A 6 mm motor cable runs down the inboard side of the boat's starboard hull, where weed and floating line would catch it. Cover it from above the waterline to the keel.

Datum: hull centre line, at the underside of the thruster's mounting plate, in the cable's crosswise plane.
- The cable starts 141 mm inboard and 144 mm up, heads for a corner 65 mm inboard and 65 mm up, then for one 39.5 mm inboard and 4.6 mm down, and from there runs level to the centre line, through a clip 15 to 27 mm inboard. Its bends have an 18 mm radius.
- Behind it lies the hull's curved skin, supplied as a surface.
- The waterline lies 99 mm up.
- A flat panel stands 111 mm inboard, from 120 mm up. It has an M4 thread 14 mm ahead and 127 mm up.
- The mounting plate is 6 mm thick and reaches at most 32 mm inboard here. It has an M4 thread in its underside, 24 mm inboard and 16 mm aft.

The boat moves both ahead and astern. We need 50 a year, removable for cable changes.

Water flows across the cable both ways, so the guard is a low ridge with a ramp fore and aft. It spreads 24 mm ahead and 20 mm aft of the cable, with a 14 mm crest. Weed rides over it instead of hooking behind the cable.

The underside has to follow a curved hull. Sintered PA12 makes that twisted shape without a mould and does not corrode. The cross-section is carried along the cable's path and fitted to the skin at each step, with a 0.8 mm gap. A 7 mm channel takes the 6 mm cable, under 2 mm of wall. The outer edges thin to 1.5 mm.

Near the top the guard steps out over the flat panel. A 4 mm thick tab at each end takes one M4 screw through a 4.5 mm hole, with room cut for its head. Two screws release the guard.

The model, in build123d:

```python
"""Starboard lead guard, drawn for the port hull and then mirrored.

x runs to port from the hull's centre line, y aft, z up; the brief's datum lies at y = 507, z = 106.
"""

import math
from bisect import bisect
from functools import cache
from itertools import accumulate
from build123d import *

UP = (0, 0, 1)
DOWN = (0, 0, -1)
AFT = (0, 1, 0)
PORT = (1, 0, 0)
STARBOARD = (-1, 0, 0)
ON_BASE = (Align.CENTER, Align.CENTER, Align.MIN)
CLEAR = {3: 3.4, 3.5: 4, 4: 4.5, 5: 5.5, 6: 6.6}  # clearance holes
WASHER = 1.6
STEM_Y, TRANSOM_Y = -653, 653
KEEL_Z = 114
CROWN_Z = 320
BOW_ARCS = [(40, 62), (220, 18), (2600, 10)]  # radius and angle of the gunwale's arcs, from the stem aft
STERN_RADIUS = 24
RISE_Y = -300  # ahead of this the lines rise to their height at the stem
STATIONS = (STEM_Y, -570, -470, -400, -300, -120, 200, TRANSOM_Y)
HULL_LINES = [  # height amidships and at the stem, set-back of stem and transom, per cent of the gunwale's breadth at each station
    (KEEL_Z, KEEL_Z, 215, 20, 36, 30, 32, 42, 50, 52, 46, 26),  # edge of the flat bottom
    (116, 116, 165, 8, 48, 44, 50, 62, 75, 79, 62, 31),
    (136, 140, 108, 0, 44, 44, 54, 76, 92, 96, 80, 34),  # bilge
    (178, 195, 64, 0, 42, 42, 52, 84, 98, 100, 99, 46),
    (210, 248, 30, 0, 46, 52, 74, 98, 101, 102, 102, 92),  # chine
    (232, 260, 18, 0, 66, 86, 96, 99, 101, 102, 102, 101),
    (254, 268, 6, 0, 92, 95, 96, 97, 97, 97, 97, 97),  # waist
    (270, 273, 0, 0, 100, 100, 100, 100, 100, 100, 100, 100),
    (280, 280, 0, 0, 100, 100, 100, 100, 100, 100, 100, 100),  # seat of the rub strip
    (296, 296, 0, 0, 100, 100, 100, 100, 100, 100, 100, 100),
    (306, 306, 0, 0, 100, 100, 100, 100, 100, 100, 100, 100),  # deck edge
    (311, 309, 14, 10, 86, 86, 87, 88, 88, 88, 88, 88),
    (317, 315, 60, 22, 58, 58, 58, 58, 58, 58, 58, 58),
    (CROWN_Z, CROWN_Z, 150, 36, 26, 26, 26, 26, 26, 26, 26, 26),
]
STRAKES, LINES_A_STRAKE = 12, 4
PANEL_Z = 250
MOTOR_Y = 455
PAD_X = 104
PAD_DEPTH = 52
INSERT_FLANGE = 2
PLATE_THICK = 3
PANEL_GAP = 4
PANEL_X = PAD_X + PANEL_GAP + PLATE_THICK
ELBOW_HEIGHT = 30
ELBOW_TAIL = 33
THRUSTER_Y = 530
STATOR_SPAN = (15, 32)
NOZZLE_PAD_R = 52
LEAD_R = 11.2
LEAD_D = 6
CLIP_REACH = 17
BRACKET_THICK = 6
BRACKET_BOLTS = [(24, 365), (21, 490), (16, 615)]  # x and y of the mounting plate's bolts, in pairs about the centre line
BRACKET_Z = KEEL_Z - INSERT_FLANGE - BRACKET_THICK
AXIS_Z = BRACKET_Z - NOZZLE_PAD_R
CLIP_X, CLIP_Y = BRACKET_BOLTS[1]
LEAD_Y, CLIP_Z, LEAD_BEND = CLIP_Y + CLIP_REACH, BRACKET_Z - WASHER - LEAD_D / 2, 3 * LEAD_D
LEAD_CORNERS = [(-PANEL_X - ELBOW_HEIGHT, PANEL_Z), (-65, 171), (-39.5, CLIP_Z), (0, CLIP_Z), (0, AXIS_Z + LEAD_R)]
FAIRING_SPAN, FAIRING_CREST, FAIRING_WAY, FAIRING_WALL, FAIRING_LIP, FAIRING_GAP = (-24, 20), 14, 7, 2, 1.5, 0.8
FAIRING_TOP, FAIRING_SHOULDER, FAIRING_FOOT_X, FAIRING_SECTIONS = 240, 220, -34, 30
FAIRING_TAB, FAIRING_TAB_THICK = 14, 4
FAIRING_TOP_SCREW, FAIRING_FOOT_SCREW = (LEAD_Y - FAIRING_TAB, FAIRING_TOP - FAIRING_TAB / 2), (24, LEAD_Y + 16)  # y and z on the panel; x and y on the bracket


def facing(at, way):
    """A place whose z axis points along way."""
    return Location(Plane(origin=at, z_dir=way))


FAIRING_SCREWS = [((-PANEL_X, *FAIRING_TOP_SCREW), STARBOARD), ((-FAIRING_FOOT_SCREW[0], FAIRING_FOOT_SCREW[1], BRACKET_Z), DOWN)]


def outline(plane, points, radius=0):
    with BuildSketch(plane) as sketch:
        Polygon(*points, align=None)
        if radius:
            fillet(sketch.vertices(), radius)
    return sketch.sketch


def faired(rows, times):
    """Rounds the corners of a run of rows."""
    for _ in range(times):
        cut = [[a + (b - a) * t for a, b in zip(p, q)] for p, q in zip(rows, rows[1:]) for t in (0.25, 0.75)]
        rows = [rows[0], *cut[1:-1], rows[-1]]
    return rows


def read_off(rows, value):
    k = min(max(bisect([row[0] for row in rows], value), 1), len(rows) - 1)
    a, b = rows[k - 1], rows[k]
    return [p + (q - p) * (value - a[0]) / (b[0] - a[0]) for p, q in zip(a[1:], b[1:])]


def gunwale(out=0):
    """The edges of the outboard gunwale in plan, from the stem to the transom's middle."""
    edges, at, way = [], Vector(0, STEM_Y - out), Vector(PORT)
    with BuildLine():
        for radius, angle in BOW_ARCS:
            edges.append(JernArc(at, way, radius + out, angle))
            at, way = edges[-1] @ 1, edges[-1] % 1
        edges.append(Line(at, (at.X, TRANSOM_Y - STERN_RADIUS)))
        edges.append(JernArc(edges[-1] @ 1, AFT, STERN_RADIUS + out, 90))
        edges.append(Line(edges[-1] @ 1, (0, TRANSOM_Y + out)))
    return [edge.edge() for edge in edges]


GUNWALE_STEPS = (4, 3, 9, 7, 4, 3)  # steps between points on each edge of the gunwale


def hull_line(z, stem_z, stem, transom, *shares):
    """Carries points of the gunwale to one of the hull's lines."""
    breadths = faired(list(zip(STATIONS, shares)), 4)

    def carried(p):
        rise = max((p.Y - RISE_Y) / (STEM_Y - RISE_Y), 0)
        return Vector(p.X * read_off(breadths, p.Y)[0] / 100, p.Y + (stem if p.Y < 0 else -transom) * (p.Y / STEM_Y) ** 2, z + (stem_z - z) * rise ** 2 * (3 - 2 * rise))
    return carried


@cache
def hull_net():
    """Points and their headings for each line from keel to crown, at even steps of girth, and each edge of the gunwale."""
    rows = faired(HULL_LINES, 4)
    girth = [0, *accumulate(math.hypot(b[0] - a[0], b[-3] - a[-3]) for a, b in zip(rows, rows[1:]))]
    table, count = [[g, *row] for g, row in zip(girth, rows)], STRAKES * LINES_A_STRAKE
    plan = [[(edge @ (k / steps), edge % (k / steps)) for k in range(steps + 1)] for edge, steps in zip(gunwale(), GUNWALE_STEPS)]
    lines = [hull_line(*read_off(table, girth[-1] * k / count)) for k in range(count + 1)]
    return [[[(line(p), (line(p + way) - line(p - way)).normalized()) for p, way in span] for span in plan] for line in lines]


@cache
def hull_skin(inset=0):
    """The hull's smooth body, lofted strake by strake; with inset, the room inside a wall so thick."""
    net, lines = hull_net(), []
    for k, line in enumerate(net):
        flat, edges = {0: Vector(UP), len(net) - 1: Vector(DOWN)}.get(k), []
        for span, below, above in zip(line, net[max(k - 1, 0)], net[min(k + 1, len(net) - 1)]):
            points = [p + (flat or (high[0] - low[0]).cross(way).normalized()) * inset for (p, way), low, high in zip(span, below, above)]
            paces = [span[0][1] * (points[1] - points[0]).length, span[-1][1] * (points[-1] - points[-2]).length]
            edges.append(Edge.make_spline(points, paces, parameters=list(range(len(points))), scale=False))
        lines.append(Wire(edges))
    side = [face for k in range(0, len(lines) - 1, LINES_A_STRAKE) for face in Shell.make_loft(lines[k:k + LINES_A_STRAKE + 1]).faces()]
    flats = [Face(Wire([*line.edges(), *line.mirror(Plane.YZ).edges()])) for line in (lines[0], lines[-1])]
    return Solid(Shell([*side, *(face.mirror(Plane.YZ) for face in side), *flats]))


def lead_path():
    """The motor's lead on the port hull: aft out of its plug, down the inboard side, through its clip, and aft into the nose cone."""
    plug, stator = (LEAD_CORNERS[0][0], MOTOR_Y + ELBOW_TAIL, PANEL_Z), (0, THRUSTER_Y + STATOR_SPAN[0], AXIS_Z + LEAD_R)
    with BuildLine() as path:
        FilletPolyline(plug, *((x, LEAD_Y, z) for x, z in LEAD_CORNERS), stator, radius=LEAD_BEND)
    return path.wire()


def fairing_section(at, way):
    """Square to the lead: a ramp from the hull fore and aft, and the lead's way between them."""
    plane = Plane(origin=at, x_dir=AFT, z_dir=way)
    sole = lambda y: min((p - at).dot(plane.y_dir) for p, _ in hull_skin().find_intersection_points(Axis(at + Vector(0, y, 0), plane.y_dir))) - FAIRING_GAP
    half, halves = FAIRING_WAY / 2, []
    for end, sign in zip(FAIRING_SPAN, (-1, 1)):
        halves.append([(sign * half, -half), (sign * half, sole(sign * half)), (end, sole(end)), (end, sole(end) - FAIRING_LIP), (sign * FAIRING_CREST / 2, -half - FAIRING_WALL)])
    return outline(plane, halves[0] + halves[1][::-1])


@cache
def make_port_lead_guard():
    """Covers the lead from the panel, above the water, to the clip under the thruster's bracket."""
    run = Wire([edge for edge in lead_path().edges() if edge.bounding_box().size.Y < FAIRING_GAP and edge.bounding_box().min.X < FAIRING_FOOT_X])
    stations = [k / FAIRING_SECTIONS for k in range(FAIRING_SECTIONS + 1)]
    down = math.copysign(1, (run @ 0 - run @ 1).Z)
    (top_y, top_z), (foot_x, foot_y) = FAIRING_TOP_SCREW, FAIRING_FOOT_SCREW
    with BuildPart() as guard:
        loft([fairing_section(run @ k, (run % k) * down) for k in stations])
        split(bisect_by=Plane.XY.offset(FAIRING_TOP), keep=Keep.BOTTOM)
        split(bisect_by=Plane.YZ.offset(FAIRING_FOOT_X), keep=Keep.BOTTOM)
        with Locations((-PANEL_X, LEAD_Y, FAIRING_SHOULDER)):  # it steps up on the panel
            Box(PAD_DEPTH, PAD_DEPTH, PAD_DEPTH, align=(Align.MIN, Align.CENTER, Align.MIN), mode=Mode.SUBTRACT)
        with Locations((-PANEL_X, top_y, top_z)):
            Box(FAIRING_TAB_THICK, FAIRING_TAB, FAIRING_TAB, align=(Align.MAX, Align.CENTER, Align.CENTER))
        with Locations((FAIRING_FOOT_X, foot_y, BRACKET_Z - FAIRING_TAB_THICK)):
            Box(FAIRING_TAB_THICK, FAIRING_TAB, FAIRING_TAB_THICK + BRACKET_THICK, align=(Align.MAX, Align.CENTER, Align.MIN))
            Box(FAIRING_TAB / 2 - foot_x - FAIRING_FOOT_X, FAIRING_TAB, FAIRING_TAB_THICK, align=(Align.MIN, Align.CENTER, Align.MIN))
        with Locations(*[facing(Vector(at) + Vector(way) * FAIRING_TAB_THICK, way) for at, way in FAIRING_SCREWS]):
            Hole(CLEAR[4] / 2, FAIRING_TAB_THICK + 1)
            Cylinder(4.5, ELBOW_HEIGHT, align=ON_BASE, mode=Mode.SUBTRACT)  # room for the head
    return guard.part


part = make_port_lead_guard()
side = -1

with BuildPart() as piece:
    add(part if side > 0 else mirror(part, Plane.YZ, mode=Mode.PRIVATE))

result = piece.part
```
